Behind our sewer crawler trail an air hose (21 mm outside), a tether (12 mm outside) and two 4 mm wire tow ropes. Dragged through the sewer, hose and tether pull back with up to 150 N, and this must not reach their plugs. Design one half of a two-part clamp that hands the drag to the ropes; both halves are to be the same piece.

The ropes run unbroken from the crawler to the winch. Each carries a swaged stop, 9 mm across, for the clamp's rear face to push on. All four lines are flexible, so their spacing at the clamp is yours to set. The clamp must let go of hose and tether on site with hand tools, slide over brick without catching, and not cut into hose or tether. It lives in sewage. 50 halves a year.

Hose and tether are gripped, while the ropes only pass through. The two round seats are therefore 0.6 mm under size, at 20.4 and 11.4 mm, and the halves stand 1 mm apart so that the screws can close on the rubber. The grip is 24 mm long. Sharp edges on the seats could cut into hose and tether where these bend or bulge. They are therefore rounded to 1 mm, at both end faces and along the gap, and so are the other edges of the faces at the gap; this leaves 22 mm of full grip.

Each half has its own rope hole of 6.5 mm. It lets the 4 mm rope through but not the 9 mm stop, so the drag passes through the clamp's rear face into the rope.

The tether sits 20 mm from the hose's axis. The rope hole lies between them, 12.5 along and 10.3 out, with at least 2.4 mm of wall round it, or 1.7 mm at the end faces, where the hose's seat is rounded. Turned over, the same half serves the other side.

Two M5 x 25 screws, outside both lines, hold the pair. Their heads and nuts sit in recesses 12 wide and 6 deep, and the long outer edges are rounded to 5 mm. In recesses only 3.5 deep they would stand up to 1.5 mm proud and could catch on brick; at 6 mm, heads, nuts and screw ends lie at least 1 mm below the flat outer faces, and still below the rounded edges. An open spanner doesn't reach the nuts there, so they are held with a slim 8 mm socket, less than 12 mm outside. The end faces are square, so whether they catch on brick is to be tested. Aluminium 6061 keeps it light; the section is milled from flat bar. Left bare, it would pit in sewage beside the steel ropes and screws, so the halves are hard-anodised after milling. Where ropes and stops wear through that layer, the aluminium can still pit.

The part in CadQuery (millimetres):

```python
"""Tow clamp. One of two halves that hang the drag of hose and tether on the tow ropes; the hose's axis is y. Aluminium 6061, hard-anodised."""

import cadquery as cq

CLEAR = {3: 3.4, 4: 4.5, 5: 5.5, 6: 6.6, 8: 9}
HOSE_D = 21
TETHER_D = 12
SQUEEZE = 0.6
CLAMP_X = (-40, 24)
CLAMP_L = 24
CLAMP_H = 14
CLAMP_GAP = 1
CLAMP_TETHER = -20
CLAMP_BOLTS = (-33, 17)
CLAMP_ROUND = 1
TOW_HOLE = 6.5
TOW_HOLE_AT = (-12.5, 10.3)

bores = (
    cq.Workplane("XZ", origin=(0, CLAMP_L / 2, 0))
    .circle((HOSE_D - SQUEEZE) / 2)
    .moveTo(CLAMP_TETHER, 0)
    .circle((TETHER_D - SQUEEZE) / 2)
    .moveTo(*TOW_HOLE_AT)
    .circle(TOW_HOLE / 2)  # a tow rope runs through it
    .extrude(CLAMP_L)
)

clamp = (
    cq.Workplane("XY", origin=(CLAMP_X[0], 0, CLAMP_GAP / 2))
    .box(CLAMP_X[1] - CLAMP_X[0], CLAMP_L, CLAMP_H + 2 - CLAMP_GAP / 2, centered=(False, True, False))
    .edges("|Y and >Z")
    .fillet(5)
    .cut(bores)
)

seat_ends = clamp.edges("%CIRCLE").filter(lambda edge: edge.radius() > 5.1)
clamp = clamp.edges("<Z").add(seat_ends).fillet(CLAMP_ROUND)  # so that the seats don't cut into hose and tether

clamp = (
    clamp.copyWorkplane(cq.Workplane("XY", origin=(0, 0, CLAMP_H + 2)))
    .pushPoints([(x, 0) for x in CLAMP_BOLTS])
    .cboreHole(CLEAR[5], 12, 6)  # sinks the heads and nuts of M5 x 25 screws
)

result = clamp
```
